A robot column turns 187° either way, more than a full circle in all. This part lets its stop pin pass the middle and then halts it.

- Datum: middle of a straight trough in the fixed base, 293 mm from the turning axis, at the underside of the trough's cover.
- Trough: 55.5 wide, floor 40.5 below the datum. Buffer faces at ±132 along it.
- Behind each buffer: a crush block that gives way at 100 kN, over up to 63 mm, and is then replaced.
- Cover: 20 thick, with a lengthwise slot 38 wide.
- Pin: 56 in diameter, on a radius of 300, hanging from the column. Its end is 23 above the datum; the column's underside is 95 above the datum.
- The pin pushes the part along the trough until it meets a buffer.
- Worst load: 100 kN along the trough, in an overrun at full speed.
- Outdoor-grade damp, little grease.
- 600 a year.

What matters here is one rare blow of 100 kN on an upright dog, so strength at its root settles the part. I mill it in one piece from quenched and tempered 42CrMo4 flat bar; a welded dog would put the seam at the worst place.

The slider is 55 x 90 x 40 and runs in the trough with 0.5 mm of play. The dog is 36 wide for the slot, 44 long and 60 high, so it overlaps the pin by 36.5 mm.

Lengths set the stopping angle. At the buffer the pin's centre is 132 - 45 - 22 - 28 = 37 mm past the middle, which is 7° at a radius of 300, so the column meets the buffer at 187°. In an overrun at full speed the crush block gives up to 63 mm more. The pin then ends 37 + 63 = 100 mm past the middle, which is 19.5°, so the column can run on to about 200°.

With the force at the dog's tip, bending is 100,000 x 60 / (36 x 44² / 6) = 517 MPa, ignoring the root rounds. Those rounds have a 10 mm radius, left by milling the faces from the side, and spread the stress where the dog joins the slider.

CAD program (build123d, mm):

```python
"""Trailing stop. z = 0 is the slider's top, 0.5 below the brief's datum; y runs along the trough."""

from math import radians, tan
from typing import NamedTuple
from build123d import *

DRILL_POINT = 118
LEAD_IN = 0.6
CENTRE = ((0, 0),)


def up(x=0, y=0, z=0):
    return Plane((x, y, z), (1, 0, 0), (0, 0, 1))


def rear(x=0, y=0, z=0):
    return Plane((x, y, z), (0, 1, 0), (1, 0, 0))


def pair(x, y=0):
    return [(-x, -y), (x, y)]


class Seat(NamedTuple):
    """A round face or bore. The plane is its floor, and metal is taken from depth above it."""
    plane: Plane
    d: float
    depth: float
    inner: float = 0
    mouth: float = 0  # a bore that fits: the height of its chamfered mouth
    spots: list = CENTRE


class Pad(NamedTuple):
    """An oblong face. The plane is its floor, and metal is taken from depth above it."""
    plane: Plane
    length: float
    width: float
    depth: float
    spots: list = CENTRE
    corner: float = 10


SLIDER = (55, 90, 40)
DOG = (36, 44, 60)
DOG_ROOT = 10
DOG_CUTS = {
    "faces": Pad(rear(-DOG[0] / 2 - 1, 0, 40), 40, 80, (SLIDER[0] + DOG[0]) / 2 + 1, pair(DOG[1] / 2 + 20), DOG_ROOT),
    "sides": Pad(up(), 24, SLIDER[1] + 30, DOG[2], pair(DOG[0] / 2 + 12)),
}


def outline(points):
    """A polygon. A third number on a point rounds that corner."""
    with BuildSketch() as sketch:
        Polygon(*[p[:2] for p in points], align=None)
        for x, y, radius in (p for p in points if len(p) > 2):
            fillet(sketch.vertices().sort_by_distance((x, y))[0], radius)
    return sketch.sketch


def oblong(length, width, radius=0, spots=CENTRE):
    with BuildSketch() as sketch, Locations(*spots):
        RectangleRounded(length, width, radius) if radius else Rectangle(length, width)
    return sketch.sketch


def turn(points, plane=Plane.XY, mode=Mode.ADD):
    """Revolves a profile of (radius, z) about the plane's normal."""
    revolve(Plane(plane.origin, plane.x_dir, -plane.y_dir) * outline(points), Axis(plane.origin, plane.z_dir), mode=mode)


def hole_profile(h):
    core, bottom = h.core / 2, h.core_depth + h.through
    points = [(0, 0.5), (h.sink[0] / 2, 0.5), (h.sink[0] / 2, -h.sink[1]), (h.d / 2, -h.sink[1])] if h.sink[0] else [(0, 0.5), (h.d / 2, 0.5)]
    if h.through:
        return points + [(h.d / 2, -bottom), (0, -bottom)]
    if bottom > h.depth:
        points += [(h.d / 2, -h.depth), (core, -h.depth)]
    return points + [(core, -bottom), (0, -bottom - core / tan(radians(DRILL_POINT / 2)))]


def seat_profile(s):
    a, b, top = s.inner / 2, s.d / 2, s.depth + 0.5
    wall = [(b, s.mouth - LEAD_IN), (b + LEAD_IN, s.mouth), (b + LEAD_IN, top)] if s.mouth else [(b, top)]
    return [(a, 0), (b, 0), *wall, (a, top)]


def cutter(cut):
    """What one hole, seat or pad takes away, about its own origin."""
    with BuildPart() as part:
        if isinstance(cut, Pad):
            extrude(oblong(cut.length, cut.width, cut.corner), cut.depth + 0.5)
        else:
            turn(seat_profile(cut) if isinstance(cut, Seat) else hole_profile(cut))
    return part.part


def machine(*cuts):
    for cut in cuts:
        tool = cutter(cut)
        with Locations(*[cut.plane.location * Pos(x, y) for x, y in cut.spots]):
            add(tool, mode=Mode.SUBTRACT)


with BuildPart() as part:
    extrude(up(z=DOG[2]) * oblong(*SLIDER[:2]), -SLIDER[2] - DOG[2])
    machine(*DOG_CUTS.values())

result = part.part
```
